Main housing of a suction pool cleaner. Datum: foot centre on the floor; y forward, z up. The tube axis starts at y 10, z 39 and leans forward at 47° to the floor; S is the distance along it.
- Cartridge from below: rim Ø69.6, top at S 51.7; O-ring 65 × 2.5 on Ø66 at S 48.1; latched by two side buttons, 28 × 15 mm, at y 11, z 48, faces at x ±39.
- Its Ø28 pipe turns freely near S 193; its Ø32.4 collar pulls up with 18 N, six times a second.
- Top, S 208.5: washer Ø50.2, pilot Ø44.6; nut thread trapezoidal 54 × 4.
- Soft foot grips a rim 130 mm wide, y −55 to 72, z 35.5 to 39.
- Float 75 × 36 × 39, centre groove 3.3 wide, at y 43, z 169.
- Crosswise ballast Ø25 × 45 at y 129, z 32, between two 37 × 38 caps.
- Hose suction, 0.3 bar, must reach the chamber.
- Chlorine, sun; 50,000 a year.

One piece has to hold a cartridge, a turning joint, a float and a weight in exact places, so I mould it whole in ASA, which stands sun. It parts on the middle plane, which frees the float arm, the weight bracket and the outside thread; a core from each end forms the bore.

The chamber wall is about 2.8 mm: 0.3 bar on a 35 mm radius gives 0.4 MPa. The bore is 70.3 mm at the O-ring, which it squeezes by about 0.4 mm, and steps in to 67.6 mm at S 52 to stop the cartridge. Channels lead the buttons up to their windows, and so clock the cartridge.

A funnel narrows to 28.6 mm to centre the pipe, and its cone takes the collar's pull. Eight 4 mm ports through it let the suction in.

The float's cradle has a 3 mm web, which snaps 0.6 mm into the groove. In the pod, three small teeth on a similar web grip the ballast bar.

The part in CadQuery (millimetres):

```python
"""Body. The flooded chamber round the diaphragm, with the float arm above and the weight bracket below.

It is built in the tube's frame: origin at S 0, z up the tube axis, x across. TUBE sets it over the floor, at the foot's datum.
"""

import math
import cadquery as cq

DRAFT = math.tan(math.radians(0.75))
CORE_DRAFT = math.tan(math.radians(0.55))
PLAY = 0.2
GATE_ROOM = 0.4  # round a rim that carries a gate's scar
LEAN = 47
FLANGE_TOP, FLANGE_UNDER = 39, 35.5
TUBE = cq.Location((0, 10, FLANGE_TOP), (1, 0, 0), LEAN - 90)
FLOOR = cq.Plane(TUBE.inverse)
SIDE = cq.Plane(TUBE.inverse * cq.Location(cq.Plane.named("YZ")))
PAD_WINDOW = [(23.5, -47), (56, -17), (57, 24), (31, 67)]  # right half, inside the lip
PAD_RIM, PAD_FRONT_RIM = 11.5, 8.5
PAD_WALL = 3.5
NECK_R = 53.5
SHOULDER, NECK_TOP = 190, 208.5
BARREL = [(40.2, -48), (38.3, 20), (37.1, 65), (36.2, 100), (35, 135), (33.1, 170), (31.5, SHOULDER)]
WALL, WEB, RIB = 2.8, 3, 2.2
THREAD_R, THREAD_ROOT_R, THREAD_PLAY, NECK_BORE_R = 27, 25.1, 0.3, 22.5  # a trapezoidal thread, 54 x 4
THREAD_PITCH, THREAD_FROM, THREAD_FLANK, THREAD_TURNS = 4, SHOULDER + 4.5, math.tan(math.radians(15)), 3
SEAT_STOP, SEAT_BORE_R = 52, 35.1
BORE = [(37, -60), (SEAT_BORE_R + 0.5, SEAT_STOP - 15), (SEAT_BORE_R + 0.12, SEAT_STOP - 12), (SEAT_BORE_R, SEAT_STOP), (33.8, SEAT_STOP),
        (33.3, 100), (32.2, 135), (30.3, 170), (28.9, SHOULDER - WALL)]
LOWER_BAND = [(0, -40.6), (15, -37.6), (27, -30.2), (37, -22.2), (47, -16)]  # across the tube
LOWER_BAND_AT, LOWER_BAND_TILT, LOWER_BAND_WIDTH = 28.2, 15, 5.4
WING_X, WING_SLANT = 57, math.tan(math.radians(6))  # the rear wall leans little, so that its root stays thin
WING_BLEND = 4
WING = [(19, 70, 3), (26, 63, 4), (76, 84, 90), (99, 83.5, 1), (95, 107, 20), (125, 151.5, 0)]
WING_POCKET = [(22.6, 70.2, 1), (26.7, 66.2, 1), (75.5, 86.8, 80), (95.8, 86.3, 1), (92.2, 107.8, 20), (116, 142.5, 0.4)]
WING_CREST = [(54.5, 24, 72), (33.5, 121, 151), (29, 98, 85)]  # three points of its outer face
UPPER_BAND = [(68, 179.3, 0), (96, 179.8, 40), (168, 149.5, 0)]
UPPER_BAND_Y, UPPER_BAND_R = 128, 36
FLOAT_OUTLINE = [(73, 176), (69, 185), (58, 189.5), (40, 189.5), (20, 184), (5, 175), (-2, 166), (3, 159.5), (22, 155), (45, 154), (60, 158), (70, 167)]
FLOAT_CENTRE = (43, 169)
LEDGE_X, LEDGE = 1.5, 1  # the web in the middle of cradle and pod
CATCH_Y, CATCH_LENGTH, CATCH = 38, 36, 0.6  # above and below the float, the cradle's web snaps into its groove
CRADLE = [(3.2, 0), (2.9, 5), (1.7, 8.5)]  # wall, x
CRADLE_NOSE = [(-8, 165, 0.8), (-1, 159.5, 0), (-2.6, 166, 0), (3.6, 175.4, 0)]
ARM_WEB = [(71, 167, 0), (84, 164, 0), (104, 181, 0), (84, 188, 80), (66, 190, 0), (74.5, 180, 0)]
ARM_STRUT = [(80, 162, 0), (86, 179.3, 0)]
ARM_RIBS = [(78.5, 187.5, 181, 7.5), (85.5, 186.3, 181.3, 7.8), (92.5, 184.3, 181, 8)]  # y, top at the spine, top at the rim, reach in x
CAP_OUTLINE = [(118, 17, 13), (152.6, 18.5, 10), (134.6, 52.5, 14), (108, 56.5, 5)]
POD_X = 23
BALLAST_AT = (129.2, 31.9)
BALLAST_R = 12.5
CRUSH_RIB, CRUSH, CRUSH_ANGLES = 1.2, 0.04, (28, 194, 272)  # teeth that grip the bar: half their width, squeeze and places
BRACKET = [(94.8, 96, 0), (115.5, 13.8, 16), (168.5, 15.2, 26), (171, 89, 250), (164.4, 152, 0), (140, 152, 0)]
BRACKET_PLAN = [(0, 85, 0), (28, 85, 0), (POD_X, 110, 30), (POD_X, 148, 10), (7, 172, 0), (0, 176, 0)]
BRACKET_POCKET = [(97.3, 99, 0), (108.9, 53.2, 0.5), (111.4, 58.4, 4), (136.6, 55.2, 17), (141.1, 47, 1), (166.3, 47, 2), (167.7, 89, 240), (161, 156, 0), (120, 156, 0)]
NOSE_POCKET = [(145.3, 17.6, 0.8), (154.2, 18.9, 21), (166, 31, 21), (166.2, 44, 2), (142.9, 44, 1), (151, 28.6, 12)]
UPPER_WINDOW = [(140, 139), (131, 124), (130.5, 104), (136, 89.5), (146, 82.5), (155.5, 85.5), (161, 99), (160, 118), (152, 137)]
LOWER_WINDOW = [(108, 66.5, 2), (136, 62, 16), (145, 51, 2), (155, 51, 2), (157, 60, 4), (100, 103, 0)]
POD_RIBS = [(117, 64, 58.2, POD_X - 1.5), (128, 62, 56.4, POD_X - 1.5)]
INSERT_OUTLINE = [(-4, 40.6, 1), (24, 40.6, 4), (26.5, 56, 7), (7, 55, 22)]
INSERT_ROOM = 0.5
BEZEL_X, BEZEL = 38.8, [1.8, 1.2, 1.2, 2.2]  # its face, and its width at each side
SILL_X, SILL_RAMP = 37.6, 2.2  # the window's lower edge, on which the button rests
CHANNEL = [(-12.8, -25), (8.8, -25), (8.4, 11), (-12.5, 1)]  # the button's way up from the mouth: across the tube, station
INNER_R = 14
LOCATOR_R, LOCATOR_AT, LOCATOR_SLOPE, LOCATOR_LAND = INNER_R + 0.3, 193, 0.7, 3.2
FUNNEL = [(LOCATOR_R + (LOCATOR_AT - BORE[-1][1]) / LOCATOR_SLOPE, BORE[-1][1]), (LOCATOR_R, LOCATOR_AT)]
NECK_BORE = [(LOCATOR_R, LOCATOR_AT), (LOCATOR_R + 0.05, LOCATOR_AT + LOCATOR_LAND), (NECK_BORE_R - 0.2, SHOULDER + 0.6), (NECK_BORE_R, NECK_TOP - 0.4), (NECK_BORE_R + 0.3, NECK_TOP)]
PORTS, PORT_D, PORT_CIRCLE_R = 8, 4, 19.2
NUT_BORE_R = THREAD_ROOT_R + THREAD_PLAY


def grown(corners, by):
    """The outline moved outward by one size, or by one size for each side."""
    count = len(corners)
    by = by if isinstance(by, list) else [by] * count
    points = [cq.Vector(c[0], c[1]) for c in corners]
    ways = [(points[(k + 1) % count] - points[k]).normalized() for k in range(count)]
    moved = []
    for k, (_, _, radius) in enumerate(corners):
        turn = ways[k - 1].cross(ways[k]).z
        point = points[k] + (ways[k - 1] * by[k] - ways[k] * by[k - 1]) * (1 / turn)
        moved.append((point.x, point.y, radius and max(radius + math.copysign(1, turn) * (by[k] + by[k - 1]) / 2, 0.2)))
    return moved


def strip(path, thick):
    """The outline of a wall of that thickness along an open path."""
    sides = []
    for way in (path, path[::-1]):
        first, last = ((cq.Vector(*b[:2]) - cq.Vector(*a[:2])).normalized() * (thick / 2) for a, b in (way[:2], way[-2:]))
        bends = grown(way, thick / 2)[1:-1] if len(way) > 2 else []
        sides += [(way[0][0] + first.y, way[0][1] - first.x, 0), *bends, (way[-1][0] + last.y, way[-1][1] - last.x, 0)]
    return sides


def oblong(u, v, length, height, radius=0):
    return [(u + a * length / 2, v + b * height / 2, radius) for a, b in ((-1, -1), (1, -1), (1, 1), (-1, 1))]


def sharp(points):
    return [(u, v, 0) for u, v in points]


def outline(corners, plane="XZ", at=0):
    """A closed wire of straight sides and round corners, at that height over the plane."""
    points, arcs = [cq.Vector(c[0], c[1]) for c in corners], []
    for k, (point, (_, _, radius)) in enumerate(zip(points, corners)):
        back, ahead = (points[k - 1] - point).normalized(), (points[(k + 1) % len(points)] - point).normalized()
        half = back.getAngle(ahead) / 2
        reach, rise = radius / math.tan(half), radius / math.sin(half) - radius
        arcs.append((point + back * reach, point + (back + ahead).normalized() * rise, point + ahead * reach) if radius else (point,))
    wire = cq.Workplane(plane).workplane(offset=at).moveTo(arcs[0][0].x, arcs[0][0].y)
    for k, arc in enumerate(arcs):
        if k > 0:
            wire = wire.lineTo(arc[0].x, arc[0].y)
        if len(arc) == 3:
            wire = wire.threePointArc(arc[1], arc[2])
    return wire.close()


def oval(points, by, plane, at=0):
    """A smooth closed curve through the points, moved outward."""
    points, steps = [cq.Vector(*p) for p in points], [0.0]
    for a, b in zip(points, points[1:] + points[:1]):
        steps.append(steps[-1] + (b - a).Length)
    curve = cq.Edge.makeSpline(points, periodic=True, parameters=steps)
    moved = [p + curve.tangentAt(s, mode="parameter").cross(cq.Vector(0, 0, 1)) * by for p, s in zip(points, steps)]
    return cq.Workplane(plane).workplane(offset=at).spline(moved, periodic=True, parameters=steps, makeWire=True)


def lofted(sections, ruled=True):
    """The solid through a row of outlines."""
    return cq.Workplane(obj=cq.Solid.makeLoft([section.val() for section in sections], ruled))


def drafted(corners, start, end, slope=DRAFT):
    """A prism across the middle plane that narrows from start to end; a negative slope widens it."""
    return lofted([outline(corners, SIDE, start), outline(grown(corners, -abs(end - start) * slope), SIDE, end)])


def across(y):
    """The upright plane across the cleaner at y, in the tube's frame."""
    return cq.Plane(cq.Location(FLOOR) * cq.Location(cq.Plane.named("XZ", (0, y, 0))))


def cross_rib(y, spine, rim, reach):
    """A rib that falls from the middle plane to a rim."""
    return lofted([outline(oblong(y, (top + rim - 2) / 2, RIB - 2 * x * DRAFT, top - rim + 2), SIDE, x) for x, top in ((0, spine), (reach, rim + 0.3))])


def pad_polygon(by, front, radius):
    """The pad's window, moved outward; the straight front side has a size of its own."""
    corners = sharp(PAD_WINDOW + [(-x, y) for x, y in PAD_WINDOW[::-1]])
    return [(x, y, radius) for x, y, _ in grown(corners, [by, by, by, front, by, by, by, by])]


FLANGE_PLAN = pad_polygon(PAD_RIM - PAD_WALL, PAD_FRONT_RIM - PAD_WALL, 3)


def button_channel():
    """The way up from the mouth to the right button's window. It clocks the cassette, and its ramp presses the button in."""
    ramp = [(30, 20), (SILL_X + SILL_RAMP, 20), (SILL_X + SILL_RAMP, FLANGE_UNDER - 0.2), (SILL_X, FLANGE_TOP), (SILL_X - 0.3, 56), (30, 56)]
    return outline(sharp(CHANNEL), "YZ").extrude(WING_X).intersect(outline(sharp(ramp), across(0)).extrude(60, both=True))


def ports():
    """The holes through the funnel that let the hose's suction into the chamber."""
    port = cq.Solid.makeCone(PORT_D / 2, PORT_D / 2 + 0.1, 9)
    return (
        cq.Workplane("XY", origin=(0, 0, SHOULDER - WALL))
        .polarArray(PORT_CIRCLE_R, 180 / PORTS, 360, PORTS)
        .eachpoint(lambda place: port.moved(place), useLocalCoordinates=True)
    )


def body_half():
    """The right half of the body, which is split on its middle plane for moulding."""
    middle = cq.Plane(origin=(0, 0, 0), xDir=(0, -1, 0), normal=(-1, 0, 0))

    rear, second, third, front = FLANGE_PLAN[:4]
    plan = [(0, rear[1], 0), (rear[0], rear[1] + 0.3, 3), second, third, (front[0], front[1] - 0.4, 3), (0, front[1], 0)]
    crown = sharp([(0, 0), (2 * NECK_R, 0), (2 * NECK_R, FLANGE_TOP - 2 * NECK_R * CORE_DRAFT), (0, FLANGE_TOP)])
    flange = outline(plan, FLOOR, FLANGE_UNDER).extrude(FLANGE_TOP).intersect(outline(crown, across(0)).extrude(100, both=True))

    fall = WING_X - 10
    a, b, c = (FLOOR.toWorldCoords(p) for p in WING_CREST)
    wing = (
        lofted([outline(grown(WING, [fall * DRAFT] * 5 + [fall * WING_SLANT]), SIDE, 10), outline(WING, SIDE, WING_X)])
        .cut(drafted(WING_POCKET, WING_X + 1, 9))
        .cut(cq.Workplane(cq.Plane(a, b - a, (c - a).cross(b - a))).rect(500, 500).extrude(200))
    )

    tilted = cq.Plane(cq.Location((0, 0, LOWER_BAND_AT), (1, 0, 0), -LOWER_BAND_TILT))
    sections = []
    for share, rise in ((0.96, -0.5), (1, 0), (0.96, 0.5)):
        crest = [(x * share, y * share) for x, y in LOWER_BAND]
        sections.append(
            cq.Workplane(tilted).workplane(offset=rise * LOWER_BAND_WIDTH)
            .spline(crest).lineTo(30, -13).lineTo(0, -13).close()
        )
    lower_band = lofted(sections, ruled=False)

    # The upper band's round plan runs into the cradle's width with a bend
    strap, bend = CRADLE[-1][1] - 0.5, 22
    drop = math.sqrt((UPPER_BAND_R + bend) ** 2 - (strap + bend) ** 2)
    share = UPPER_BAND_R / (UPPER_BAND_R + bend)
    band_plan = (
        cq.Workplane(FLOOR).workplane(offset=134)
        .moveTo(0, 74)
        .lineTo(strap, 74)
        .lineTo(strap, UPPER_BAND_Y - drop)
        .tangentArcPoint(((strap + bend) * share, UPPER_BAND_Y - drop * share), relative=False)
        .threePointArc((UPPER_BAND_R, UPPER_BAND_Y), (0, UPPER_BAND_Y + UPPER_BAND_R))
        .close()
        .extrude(60)
    )
    upper_band = drafted(strip(UPPER_BAND, WEB + 0.4), 0, UPPER_BAND_R + 2).intersect(band_plan)

    cradle = (
        lofted([oval(FLOAT_OUTLINE, wall, SIDE, x) for wall, x in CRADLE])
        .union(drafted(CRADLE_NOSE, 0, CRADLE[-1][1] - 0.5))
        # The strap narrows under the float
        .cut(outline(sharp([(2.8, 150), (12, 150), (12, 167)]), across(40)).extrude(60, both=True))
    )

    float_seat = (
        oval(FLOAT_OUTLINE, PLAY, SIDE).extrude(WEB, both=True)
        .cut(outline(oblong(CATCH_Y, FLOAT_CENTRE[1], CATCH_LENGTH, 60), SIDE).extrude(WEB, both=True))
        .union(oval(FLOAT_OUTLINE, -CATCH, SIDE).extrude(WEB, both=True))
    )

    bracket = drafted(BRACKET, 0, 29).intersect(outline(BRACKET_PLAN, FLOOR).extrude(160))
    for pocket in (BRACKET_POCKET, NOSE_POCKET):
        bracket = bracket.cut(drafted(pocket, WEB / 2, 30, slope=-DRAFT))
    for rib in POD_RIBS:
        bracket = bracket.union(cross_rib(*rib))
    bracket = (
        bracket
        .cut(oval(UPPER_WINDOW, 0, SIDE).extrude(WEB, both=True))
        .cut(outline(LOWER_WINDOW, SIDE).extrude(WEB, both=True))
        .cut(drafted(grown(CAP_OUTLINE, GATE_ROOM), LEDGE_X, 30, slope=-CORE_DRAFT))
        .cut(outline(grown(CAP_OUTLINE, -LEDGE), SIDE).extrude(WEB, both=True))
    )
    # Teeth on the pod's web grip the ballast
    tooth = [(BALLAST_R - CRUSH, 0), (BALLAST_R + 2, 0), (BALLAST_R + 2, LEDGE_X), (BALLAST_R + 0.4, LEDGE_X), (BALLAST_R - CRUSH, LEDGE_X / 2)]
    for angle in CRUSH_ANGLES:
        place = cq.Location(SIDE) * cq.Location((*BALLAST_AT, 0), (0, 0, 1), angle) * cq.Location(cq.Plane.named("XZ"))
        bracket = bracket.union(outline(sharp(tooth), cq.Plane(place)).extrude(CRUSH_RIB, both=True))

    # Barrel, neck and foot flange
    half = (
        cq.Workplane(middle)
        .spline(BARREL)
        .lineTo(THREAD_ROOT_R, SHOULDER + 0.7)
        .lineTo(THREAD_ROOT_R, NECK_TOP - 0.4)
        .lineTo(THREAD_ROOT_R - 0.4, NECK_TOP)
        .lineTo(0, NECK_TOP)
        .lineTo(0, BARREL[0][1])
        .close()
        .revolve(180, (0, 0, 0), (0, 1, 0))
        .cut(cq.Workplane(FLOOR).workplane(offset=FLANGE_UNDER + 1).rect(500, 500).extrude(-200))
        .union(flange)
    )
    half = half.edges().filter(lambda e: e.Length() > 100 and abs(FLOOR.toLocalCoords(e.Center()).z - FLANGE_TOP) < 1).fillet(1.5)
    # Wing, blended into the barrel, and the lower band with its point at the rear
    half = half.union(wing).union(lower_band)
    half = (
        half.edges()
        .filter(lambda e: e.Length() > 100 and e.positionAt(0.5).x > 30)
        .sort(lambda e: e.positionAt(0.5).y)[0]
        .fillet(WING_BLEND)
    )
    half = half.union(lofted([outline(sharp([(0, -tip), (width, -36), (0, -36)]), "XY", at) for tip, width, at in ((39.8, 7, 38.5), (37.2, 1, 53))]))
    # Upper band and float arm
    half = half.union(upper_band).union(cradle).union(outline(ARM_WEB, SIDE).extrude(WEB / 2))
    for rib in ARM_RIBS:
        half = half.union(cross_rib(*rib))
    half = (
        half
        .union(drafted(strip(ARM_STRUT, RIB), 0, CRADLE[-1][1] - 1.5))
        .cut(lofted([oval(FLOAT_OUTLINE, GATE_ROOM + x * DRAFT, SIDE, LEDGE_X + x) for x in (0, 12)]))
        .cut(float_seat)
        .union(bracket)
    )
    # Bezel, window and channel for the button
    bezel = grown([*sharp(corner[:2] for corner in INSERT_OUTLINE[:2]), *INSERT_OUTLINE[2:]], BEZEL)
    half = (
        half
        .union(lofted([outline(grown(bezel, [0.2, 2, 2, 2]), SIDE, BEZEL_X - 4), outline(bezel, SIDE, BEZEL_X)]))
        .cut(drafted(grown(INSERT_OUTLINE, [0.05, *[INSERT_ROOM] * 3]), BEZEL_X + 1, 32))
        .cut(button_channel())
    )
    # Bore, the funnel that leads the inner pipe into the neck, and its ports
    bore = outline(sharp([(0, BORE[0][1]), *BORE, FUNNEL[0], *NECK_BORE, (0, NECK_TOP)]), middle).revolve(360, (0, 0, 0), (0, 1, 0))
    return half.cut(bore).cut(ports())


def thread_width(radius, play):
    """The width of the neck's ridge at that radius, widened by play."""
    return THREAD_PITCH / 2 - PLAY + play - (2 * radius - THREAD_R - NUT_BORE_R) * THREAD_FLANK


def thread_ridge(crest_r, play, station, half_turns):
    """A right-hand ridge that starts at the rear of the tube, half a turn at a time."""
    root_r = THREAD_ROOT_R - 0.3
    root, crest = (thread_width(radius, play) / 2 for radius in (root_r, crest_r))
    section = outline(sharp([(root_r, -root), (crest_r, -crest), (crest_r, crest), (root_r, root)]))
    helix = cq.Wire.makeHelix(THREAD_PITCH, THREAD_PITCH / 2, THREAD_ROOT_R)
    half_turn = section.sweep(cq.Workplane(obj=helix), isFrenet=True).val()
    places = [cq.Location((0, 0, station + k * THREAD_PITCH / 2), (0, 0, 1), 180 * k - 90) for k in range(half_turns)]
    return cq.Workplane().newObject([half_turn.moved(place) for place in places]).combine()


neck_thread = thread_ridge(THREAD_R, 0, THREAD_FROM, 2 * THREAD_TURNS)

result = body_half().mirror("YZ", union=True).union(neck_thread)
```
